A cable harness 5 mm thick runs along the axis of a robot joint, through a hollow rotor shaft bored 19.5 mm that spins at up to 3,000 rpm. This part shields the harness from the shaft and turns slowly with the joint's output, up to one turn either way. At the front it is glued into the output ring, over 13 mm from a lip; the ring is bored to order. A plain bush in the shaft's rear end, 20 mm outside, steadies it from 99 to 109 mm behind the lip. An encoder disc's hub slides over the rear end and must stop 120.4 mm from the lip. Bush and hub are bought to suit. Fifteen a year, in greased and slightly damp surroundings.

A plain tube does all of this, so the work lies in picking a stock size. A tube of 18 x 1.5 mm leaves 0.75 mm all round to the spinning shaft and 1 mm of wall for the bush. Its 15 mm bore lets a 5 mm harness lie loosely and twist by a full turn.

Drawn 304 tube is straight and smooth enough to run in the bush without grinding. It doesn't rust in damp air, and it is only weakly magnetic, which suits a magnetic encoder disc close by. Its outside may be 0.1 mm over or under, though, and the bush is bored 18.08 mm, so a tube of 18.1 mm wouldn't go in. Pick a length of stock that measures 17.95 to 18.00 mm all along.

The length is 120.4 mm, sawn and then faced. The faces matter: one stops on the lip and the other stops the encoder's hub, so the tube's length sets the gap at which the disc is read. All four edges get a chamfer of 0.3 mm, which helps the tube into ring, bush and hub and takes off the burr. It has no holes or threads, since glue holds the front end.

CAD program (FreeCAD, mm):

```python
"""Large cable tube."""

import FreeCAD as App
import Part
from FreeCAD import Vector

# J1 to J3
race_z = 3
motor_z, motor_length = 48, 43
shield_t = 8
spacer = 20
tube_d, tube_wall = 18, 1.5

board_t = 1.6
tube_lip = 1.5
encoder_t, disc_gap = 7, 1.3  # the discs run 0.4 over their sensor chips

shield_z = motor_z + motor_length
brake_z = shield_z + shield_t
board_z = brake_z + spacer
encoder_z = board_z + board_t + disc_gap
tube_end = encoder_z + encoder_t - tube_lip


def turn(profile):
    """Revolves a half section of (radius, z) about Z."""
    points = [Vector(r, 0, z) for r, z in profile]
    face = Part.Face(Part.makePolygon(points + points[:1]))
    return face.revolve(Vector(0, 0, 0), Vector(0, 0, 1), 360)


def ring(outside, inside, z0, z1, size=0.3):
    """The half section of a ring with its four corners chamfered."""
    ri, ro = inside / 2, outside / 2
    return [
        (ri + size, z0), (ro - size, z0),
        (ro, z0 + size), (ro, z1 - size),
        (ro - size, z1), (ri + size, z1),
        (ri, z1 - size), (ri, z0 + size),
    ]


tube_start = tube_lip + race_z + 2.5

tube = turn(ring(tube_d, tube_d - 2 * tube_wall, 0, tube_end - tube_start))

result = tube
Part.show(result)
```
